This shaft takes up to 650 N m from a torque converter's turbine to the hub of a clutch drum, and carries two oil supplies. Measured rearward from the hub's front face, it meets an 11.5 mm pilot bore at −122 to −108 mm and the turbine's spline (22 teeth, module 0.8, 25°, profile shift +0.5 module) at −107 to −79. The hub offers a 24.86 mm bore from 69 to a step at 75.5, then a 28-tooth, module 0.8 spline to a face at 95. A fixed support with a 25 mm bore surrounds the shaft ahead of 65 mm; it feeds converter oil at 30 mm, to leave at the front end, and lubricating oil at 51 mm, to leave through the hub at 80 mm and through the rear end. A bush of 15 mm outside diameter and 10 mm length sits in the rear end from 85 mm. 300,000 are needed a year.

Torque settles the steel. The shank is 15.6 mm with a 6 mm bore, so 650 N m gives 892 MPa of shear. I use 42CrMo4 hardened to 55 HRC, which bears about 970, and blend the shank's steps with 10 mm radii. That leaves little margin.

The blank is thick-walled tube, which already has the oil bore. It is turned, hobbed, drilled, hardened and ground. Behind the turbine spline a neck at root diameter lets the hob run out.

The 24.9 mm head is pressed into the hub with 0.04 mm of interference up to the step, and a groove at 95 mm takes a snap ring that stops it from working forward. Three grooves in the head take PTFE rings that part the two oils outside. Inside, the bore widens to 7 mm at 35 mm, and that step locates a plug between the 3 mm cross holes at 30 and 51 mm. The third cross hole, at 80 mm, feeds the hub.

The part in CadQuery (millimetres):

```python
"""Input shaft."""

from math import acos, cos, pi, radians, sin, tan
import cadquery as cq

EDGE = 0.5
BLEND_R, RAMP = 10, 1.5  # steps in the shanks that carry the converter's stall torque run out in this radius
FLANK = 25
TURBINE_SPLINE = (22, 0.8, 0.5, 0.1)
SHAFT_SPLINE = (28, 0.8, 0, 0)


def tip(spline):
    count, module, shift, _ = spline
    return (count / 2 + 1 + shift) * module


def root(spline):
    return tip(spline) - 2.25 * spline[1]


HUB_END = 98.5
PORT_D = 3
LUBE_PORT_Z = 80
BEARING_T = 4
RECESS_Z = HUB_END + EDGE - BEARING_T
TIP_Z, PILOT_R, SPLINE_Z, SPLINE_END, NECK_END, SHANK_R = -122, 5.75, -107, -79, -76, 7.8
TURBINE_R = 9.1  # stub teeth
NECK_R = root(TURBINE_SPLINE)
JOURNAL, JOURNAL_R = (-35.5, -18.5), 8  # a ground band for the steady rest and the run-out gauge; no bush runs on it
HEAD_Z, HEAD_R, HEAD_END, OILWAY_R = 17, 12.45, 75.5, 3  # behind z = 69 the head is pressed into the hub
SHAFT_SPLINE_Z, SHAFT_END = 84, HUB_END - 1
SHAFT_SEALS, SHAFT_PORTS, SEAL_W, SEAL_R, SEAL_LIFT = (21, 42, 59), (30, 51, LUBE_PORT_Z), 2, 11.25, 0.25
PLUG_R = 3.5
PLUG_Z = 35
SOCKET_R = 7.5
SOCKET_Z = 85
RING_PLAY = 0.1
SHAFT_RING = (11.4, 1.5, 1.2, RECESS_Z)


def section(*points):
    """A half section for a revolve, from corners (r, z) or (r, z, fillet radius)."""
    corners = [point[:2] for point in points]
    sketch = cq.Sketch().polygon(corners + corners[:1])
    for r, z, radius in [point for point in points if len(point) == 3]:
        sketch = sketch.vertices(cq.selectors.NearestToPointSelector((r, z, 0))).fillet(radius).reset()
    return cq.Workplane("XZ").placeSketch(sketch)


def band(r0, r1, z0, z1):
    return section((r0, z0), (r1, z0), (r1, z1), (r0, z1))


def seat(ring, side=1, play=RING_PLAY):
    """A snap ring's groove; its play lies before the ring (side 1) or behind it (side -1)."""
    r, width, t, z = ring
    return r, r + width, z - play * (side > 0), z + t + play * (side < 0)


def polar(r, angle):
    return r * cos(angle), r * sin(angle)


def spline_flanks(spline):
    """Three points on each involute flank, in order round the spline."""
    count, module, shift, backlash = spline
    base = count * module / 2 * cos(radians(FLANK))
    low, high = root(spline), tip(spline)
    half = (pi / 2 + 2 * shift * tan(radians(FLANK)) - backlash / module) / count + tan(radians(FLANK)) - radians(FLANK)
    pressure = {r: acos(min(1, base / r)) for r in (low, (low + high) / 2, high)}
    flank = [(r, half - tan(a) + a) for r, a in pressure.items()]
    return [[polar(r, (2 * k + 1) * pi / count + side * a) for r, a in flank[::-side]] for k in range(count) for side in (-1, 1)]


def spline_gaps(spline, z0, z1):
    """What the hob takes away."""
    flanks = spline_flanks(spline)
    gaps = cq.Workplane("XY", origin=(0, 0, z0)).circle(tip(spline) + 1).moveTo(*flanks[0][0])
    for flank, following in zip(flanks, flanks[1:]):
        gaps = gaps.threePointArc(flank[1], flank[2]).lineTo(*following[0])
    return gaps.threePointArc(flanks[-1][1], flanks[-1][2]).close().extrude(z1 - z0)


SHAFT_FRONT = [(PILOT_R - 1.2, TIP_Z), (PILOT_R, TIP_Z + 1.5), (PILOT_R, SPLINE_Z - 1), (PILOT_R + 1.3, SPLINE_Z),
               (TURBINE_R, SPLINE_Z + 2), (TURBINE_R, SPLINE_END - 1), (NECK_R, SPLINE_END),
               (NECK_R, NECK_END), (SHANK_R, NECK_END + RAMP, BLEND_R), (SHANK_R, JOURNAL[0] - RAMP, BLEND_R), (JOURNAL_R, JOURNAL[0]),
               (JOURNAL_R, JOURNAL[1]), (SHANK_R, JOURNAL[1] + RAMP, BLEND_R), (SHANK_R, HEAD_Z - 6, BLEND_R), (HEAD_R, HEAD_Z)]
SHAFT_REAR = [(HEAD_R, HEAD_END - 1), (HEAD_R - 0.3, HEAD_END), (root(SHAFT_SPLINE), HEAD_END, 0.8), (root(SHAFT_SPLINE), SHAFT_SPLINE_Z),
              (tip(SHAFT_SPLINE), SHAFT_SPLINE_Z + 1.5), (tip(SHAFT_SPLINE), SHAFT_END - EDGE), (tip(SHAFT_SPLINE) - EDGE, SHAFT_END)]
SHAFT_SOCKET = [(SOCKET_R + EDGE, SHAFT_END), (SOCKET_R, SHAFT_END - EDGE), (SOCKET_R, SOCKET_Z), (PLUG_R, SOCKET_Z), (PLUG_R, PLUG_Z), (OILWAY_R, PLUG_Z)]
SHAFT_GROOVES = [(SEAL_R - SEAL_LIFT, HEAD_R, z - RING_PLAY, z + SEAL_W + RING_PLAY) for z in SHAFT_SEALS] + [seat(SHAFT_RING, -1)]

shaft = section((OILWAY_R, TIP_Z), *SHAFT_FRONT, *SHAFT_REAR, *SHAFT_SOCKET).revolve(360, (0, 0, 0), (0, 1, 0))
for groove in SHAFT_GROOVES:
    shaft = shaft.cut(band(*groove).revolve(360, (0, 0, 0), (0, 1, 0)))
shaft = shaft.cut(spline_gaps(TURBINE_SPLINE, SPLINE_Z, SPLINE_END))
shaft = shaft.cut(spline_gaps(SHAFT_SPLINE, SHAFT_SPLINE_Z, SHAFT_END))
oil_holes = cq.Workplane("YZ").pushPoints([(0, z) for z in SHAFT_PORTS]).circle(PORT_D / 2).extrude(HEAD_R + 1, both=True)
shaft = shaft.cut(oil_holes)

result = shaft
```
